Nuts, screws and other small parts get lost in a washing tank, so they need a container that stands on the draining shelf under the rinsing stream, or goes down into the water-based cleaner to soak. Parts thicker than 4 mm must stay in it, and loose steel parts weigh about 4.7 kg a litre. Two feet, each 24 mm wide and 120 mm long, meet its underside 80 mm to the left and right of its centre and lift it 10 mm off the shelf; from the top of the feet there are 87 mm to the closed lid, and the soaking space is 428 x 521 mm. We make 3,000 washers a year, with one in each.

An open tray of 220 x 140 x 65 mm holds 1.9 L, or about 9 kg of steel parts, which one person can still lift. On its feet it ends 22 mm below the lid. It is 1.2 mm DC01, laser-cut and folded, with corners closed to 0.2 mm above bend reliefs 3 mm wide.

It drains through slots 4 mm wide, which set the smallest part that stays in. A thin washer can still pass on edge. A slot drains better than a row of 4 mm holes, because a part that lies across it seldom covers it all.

The floor has five slots, 100 mm long. The outermost lie 16 mm clear of the feet, which would otherwise block them. Each long wall has eight upright slots, from 15 to 50 mm above the underside, so cleaner also flows through from the side. The end walls are plain.

CAD program (CadQuery, mm):

```python
"""Basket."""

import cadquery as cq

THIN = 1.2
CORNER_GAP, RELIEF = 0.2, 2.5 * THIN
BASKET_L = 220
BASKET_W = 140
BASKET_H = 65
SLOT_W, SLOT_PITCH, WALL_SLOT, FLOOR_SLOT = 4, 25, 35, 100
UP = (True, True, False)


def channel(length, width, depth, t=THIN):
    """U section along X that stands on its web, by its outside sizes."""
    outer = cq.Workplane("XY").box(length, width, depth, centered=UP).edges("|X and <Z").fillet(2 * t)
    inner = (
        cq.Workplane("XY", origin=(0, 0, t))
        .box(length, width - 2 * t, depth, centered=UP)
        .edges("|X and <Z")
        .fillet(t)
    )
    return outer.cut(inner)


def pan(length, width, depth):
    """Tray of four flanges with relieved, closed corners."""
    reliefs = cq.Workplane("XY").rarray(length, 1, 2, 1).box(2 * RELIEF, width, RELIEF, centered=UP)
    ends = channel(width - 2 * RELIEF, length, depth).rotate((0, 0, 0), (0, 0, 1), 90)
    flanges = (
        cq.Workplane("XY", origin=(0, 0, RELIEF))
        .rarray(length - THIN, 1, 2, 1)
        .box(THIN, width - 2 * (THIN + CORNER_GAP), depth - RELIEF, centered=UP)
    )
    return channel(length, width, depth).cut(reliefs).union(ends).union(flanges)


wall_slots = (
    cq.Workplane("XZ", origin=(0, 0, BASKET_H / 2))
    .rarray(SLOT_PITCH, 1, 8, 1)
    .slot2D(WALL_SLOT, SLOT_W, 90)
    .extrude(BASKET_W / 2, both=True)
)
floor_slots = (
    cq.Workplane("XY")
    .rarray(SLOT_PITCH, 1, 5, 1)
    .slot2D(FLOOR_SLOT, SLOT_W, 90)
    .extrude(THIN)
)

result = pan(BASKET_L, BASKET_W, BASKET_H).cut(wall_slots).cut(floor_slots)
```
